A forearm crutch telescopes to suit its user. This is the leg's sliding lower member. Heights are from its own bottom end.

- Rubber foot: grips the bottom 47 mm, made for a 19 mm tube.
- Upper member: a tube with a 19.4 mm bore, its lower end at 370 mm in the middle setting. From there it moves up 125 mm or down 200 mm, in steps of 25.
- A double snap button with 6 mm pins locks the two together. In the middle setting its holes in the upper member are at 545 mm.
- Handle screws cross the upper bore; in the middle setting the lowest is at 851 mm. They must stay clear at every setting.
- The grip is at most 1,050 mm above the ground. The hand presses on it about 83 mm to the side of the tube's axis.
- Load: 300 N along the crutch, and once in a while the user's full 100 kg.
- 100 a year, two to a set.

Standard 19 x 1.5 mm tube in 6061-T6 fits both the rubber foot and the upper bore, with 0.4 mm of play. It only needs sawing and one drilling.

Length is a compromise between the two ends of travel. At 620 mm, 125 mm still overlap when the crutch is at its tallest. At its shortest, the top end stops 31 mm below the nearest handle screw's axis.

One 6.3 mm hole goes through both walls at 545 mm for the snap button; the row of setting holes is in the other tube. Under a full 981 N the pins press on the walls with 981 / (2 x 6 x 1.5) = 55 MPa.

Buckling is the other check. If the whole 1,050 mm were this tube, pinned at both ends, it would carry about 2.0 kN, twice the 981 N of a user's full weight.

That holds for a load in the tube's axis, but the grip's offset also bends the tube. Under 981 N the moment is 981 x 83 = 81 N mm x 1,000 at the grip, and half of that, 41 N m, where this tube enters the upper member at the tallest setting. Sag adds to that. If the whole crutch were this tube, at half its buckling load, sag would multiply the moment by 1 / cos(90° x √0.5) = 2.25, and the tube would yield. But the upper half is a stiffer tube, 22 x 1.3 mm, with a second moment of area of 4,550 mm⁴ against 3,180. That raises the buckling load to about 2.3 kN and lowers the factor to 1 / cos(90° x √(981 / 2,300)) = 1.93. With a section modulus of 335 mm³, 41 x 1.93 = 79 N m gives 236 MPa, or 248 MPa with the compression, against a yield of 276 MPa. So the tube bears the full weight, but with only about 10% to spare.

The part in FreeCAD (millimetres):

```python
"""Lower tube. Its bottom end is at z = 5, so every z is 5 mm more than the height from that end."""

import FreeCAD as App
import Part
from FreeCAD import Vector

OUTER_TUBE, INNER_TUBE = (22, 1.3), (19, 1.5)  # diameter, wall
LOWER_TUBE_Z = (5, 625)
SNAP_Z = 550
SNAP_HOLES = (6.3, 6.5)


def ring(outer, inner, z0, z1):
    base = Vector(0, 0, z0)
    return Part.makeCylinder(outer / 2, z1 - z0, base).cut(Part.makeCylinder(inner / 2, z1 - z0, base))


def cross_hole(z, d):
    """Square to the grip, where the tube's bending stress is least."""
    return Part.makeCylinder(d / 2, CROSS_DEPTH, Vector(0, OUTER_TUBE[0] / 2, z), Vector(0, -1, 0))


CROSS_DEPTH = OUTER_TUBE[0] + 3
span = LOWER_TUBE_Z
snap = SNAP_Z

tube = ring(INNER_TUBE[0], INNER_TUBE[0] - 2 * INNER_TUBE[1], *span)
tube = tube.cut(cross_hole(snap, SNAP_HOLES[0]))

result = tube
Part.show(result)
```
